This part closes the back of a hand-held pipette and rests it on the forefinger. Heights are from the handle's foot; y runs backward from the pipette's axis. Millimetres.

- Handle: 26 wide. Its side strips end at y 2.5; below height 34 their edge curves back, to about height 10 at the rear. Their inner faces stand 9.7 from centre at height 9 and lean out 0.6°. Each has a groove centred on y −3.5, 0.8 deep, 3 wide at height 9, widening 0.6° a side.
- Above the hook's rim lies the handle's band, its underside at about 99.7 at y 21 and 98.7 at y 36.
- Mechanism: reaches y 10.1; its top plate, at height 73.5, must not rise when the nose is unscrewed.
- Top cover: held at y 31.6 by a 2.2 × 6.5 screw, head seat at 99.2, underside at 98.2.
- A sliding plate, underside at 98.4, needs support from y 17 to 25.
- Forefinger: 22 N upward; hook to y 38.5 at most.
- Steam at 121 °C, ethanol.
- 50,000 a year.

A curved shell that must snap in and survive steam suits injection-moulded PP, with a 1.4 mm wall.

The back runs up into a hook. Its underside rises to about 95.6 at y 23 and drops to 89.6 at y 36, so the finger lies in a hollow 6 mm deep. The finger's push goes through the rim into the band above.

Four arms reach forward inside the strips, and 0.4 mm barbs catch in the grooves. They stand free for 3.8 to 4.3 mm and are about 1 mm thick: strain 1.5 × 1 × 0.4/3.8² = 4.2% at worst, once, which PP takes. The upper pair is centred at 75.85 and 4.5 mm high, so it lies 0.1 above the mechanism's plate and keeps it down.

A 4.4 mm boss with a 1.8 mm pilot gives the screw 5.5 mm of thread. Two ribs, 1 mm wide, end at 98.3 and carry the sliding plate.

The part in CadQuery (millimetres):

```python
"""Rear grip."""

import cadquery as cq
from math import cos, hypot, pi, radians, sin, tan

DRAFT = 0.6
SLOPE = tan(radians(DRAFT))
PLAY = 0.2  # across a running fit
SEAM = 0.1
WALL = 1.4
BARB, BARB_L, ARM_T, ARM_W = 0.4, 1.4, 0.9, 4.5
HALF_W, HOOK_Y = 13, 38.5
GRIP_ROWS = [(0, 6, 13.1, 6), (0, 21, 13.5, 21), (0, 36, 13.7, 36), (0, 51, 13.7, 51), (0, 65, 13.5, 65), (0, 77, 13.1, 77),
             (0.5, 87, 13.2, 85), (2, 94, 14.2, 90.5), (6, 98.5, 16.3, 93.8), (12, 100, 19.3, 95.4), (19, 100, 22.7, 95.6),
             (25, 100, 26.3, 94.6), (29.5, 100, 30, 92.4), (33.5, 100, 33.5, 90.2), (36, 100, 36, 89.6), (37.7, 100, 37.7, 90.6)]
STRIP_BACK = 2.5
BACK_EDGE = [(15, 9.6), (5, 12.5), (STRIP_BACK, 20), (STRIP_BACK, 34)]
UNDER_EDGE = [(STRIP_BACK, 89), (STRIP_BACK, 98), (3.5, 99), (12, 99.7), (28, 100.2), (42, 97.9)]
FLOOR_H = 9
CHEEK_X = 9.7
GROOVE_Y = -3.5
GROOVE_W = 3
UPPER_ARMS_H = 75.85  # they lie 0.1 above the mechanism's top plate, and keep it down while the nose is off
GRIP_ARMS_H = (33, UPPER_ARMS_H)
GRIP_ROOT_Y = 9
CAP_SCREW_Y, CAP_SCREW_H, CAP_BOSS_H = 31.6, 99.2, 98.2
SCREW_L = 6.5
PILOT_D = 1.8
BOSS_D = 4.4
SLIDE_H = 98.4
RIB_X = 1.5
TAB_Y = 19.8
FLAG_Y = 24.5


def fullness(a, b):
    """The housing's ovals are squarer the longer they are."""
    return 2 + 0.4 * abs(a - b) / min(a, b)


def oval(plane, half, deep):
    points = []
    n = fullness(half, deep)
    for k in range(3, 35):
        c, s = cos(k * pi / 16), sin(k * pi / 16)
        r = (abs(c) ** n + abs(s) ** n) ** (-1 / n)
        points.append(plane.toWorldCoords((half * r * c, deep * r * s)))
    return cq.Wire.assembleEdges([cq.Edge.makeSpline(points, periodic=True, parameters=list(range(33)))])


def opening(lower, upper, corners, centre):
    """All that lies behind the handle's side strips and under its band; it widens to both sides, for draft."""
    sections = []
    for x, factor in ((-30, 1.018), (0, 1), (30, 1.018)):
        low, high, ends = [
            [tuple(c + factor * (p - c) for p, c in zip(point, centre)) for point in points]
            for points in (lower, upper, corners)
        ]
        edge = cq.Workplane("YZ", origin=(x, 0, 0)).bezier(low).lineTo(*high[0]).bezier(high)
        for corner in ends:
            edge = edge.lineTo(*corner)
        sections.append(edge.close().val())
    return cq.Solid.makeLoft(sections, True)


def widened(size, h):
    """A half size of the handle's inside at height h."""
    return size + SLOPE * (h - FLOOR_H)


def snap_arms(heights, root_y, way):
    """Arms that pass inside the strips, along y in that way, and catch in their grooves."""
    arms = cq.Workplane("XY")
    for h in heights:
        x = widened(CHEEK_X, h - ARM_W / 2) - 0.05
        y = GROOVE_Y - way * (widened(GROOVE_W / 2, h - ARM_W / 2) - 0.05)
        outline = [(x - ARM_T - 0.2, root_y), (x, root_y), (x, y), (x + BARB + 0.05, y), (x + BARB + 0.05, y + way * 0.3),
                   (x - 0.1, y + way * BARB_L), (x - ARM_T, y + way * BARB_L)]
        for side in (1, -1):
            arms = arms.add(
                cq.Workplane("XY", origin=(0, 0, h - ARM_W / 2))
                .polyline([(side * u, v) for u, v in outline])
                .close()
                .extrude(ARM_W)
            )
    return arms.combine()


def grip_body(inset=0):
    """The back of the handle, which sweeps into the underside of the hook."""
    sections, half, reach = [], HALF_W - SEAM - inset, HOOK_Y - inset
    n = fullness(half, reach)
    for y, h, crest_y, crest_h in GRIP_ROWS[:-1 if inset else None]:
        deep = hypot(crest_y - y, crest_h - h) - inset
        plane = cq.Plane((0, y, h), (1, 0, 0), (0, h - crest_h, crest_y - y))
        sections.append(oval(plane, half * (1 - (y / reach) ** n) ** (1 / n), deep))
    return cq.Solid.makeLoft(sections)


mid_wall = grip_body(WALL / 2)
back_opening = opening(BACK_EDGE, UNDER_EDGE, [(60, 97.6), (60, 9.6)], (30, 55))

grip = cq.Workplane(obj=grip_body()).cut(grip_body(WALL))

# roots of the arms
for h in GRIP_ARMS_H:
    roots = (
        cq.Workplane("XY", origin=(0, GRIP_ROOT_Y / 2, h))
        .rarray(HALF_W + CHEEK_X - PLAY, 1, 2, 1)
        .box(HALF_W - CHEEK_X + PLAY, GRIP_ROOT_Y, ARM_W)
    )
    grip = grip.union(roots.intersect(mid_wall))

grip = grip.intersect(back_opening.translate(cq.Vector(0, SEAM, 0)))

arms = snap_arms(GRIP_ARMS_H, GRIP_ROOT_Y, -1)
boss = (
    cq.Workplane("XY", origin=(0, CAP_SCREW_Y, 88))
    .circle(BOSS_D / 2 + SLOPE * (CAP_BOSS_H - 88))
    .extrude(CAP_BOSS_H - 88, taper=DRAFT)
)
# they carry the sliding plate
ribs = (
    cq.Workplane("XY", origin=(0, (TAB_Y + FLAG_Y) / 2 - 1, 92))
    .pushPoints([(RIB_X, 0), (-RIB_X, 0)])
    .rect(1, FLAG_Y - TAB_Y + 4)
    .extrude(SLIDE_H - SEAM - 92)
)
grip = grip.union(arms.union(boss).union(ribs).intersect(mid_wall))

floor = CAP_SCREW_H - SCREW_L - 0.5
pilot = (
    cq.Workplane("XZ", origin=(0, CAP_SCREW_Y, 0))
    .moveTo(0, floor)
    .lineTo(PILOT_D / 2 - 1.2 * tan(radians(25)), floor)
    .lineTo(PILOT_D / 2, floor + 1.2)
    .lineTo(PILOT_D / 2, CAP_BOSS_H)
    .lineTo(0, CAP_BOSS_H)
    .close()
    .revolve(360, (0, 0, 0), (0, 1, 0))
)
grip = grip.cut(pilot)

result = grip
```
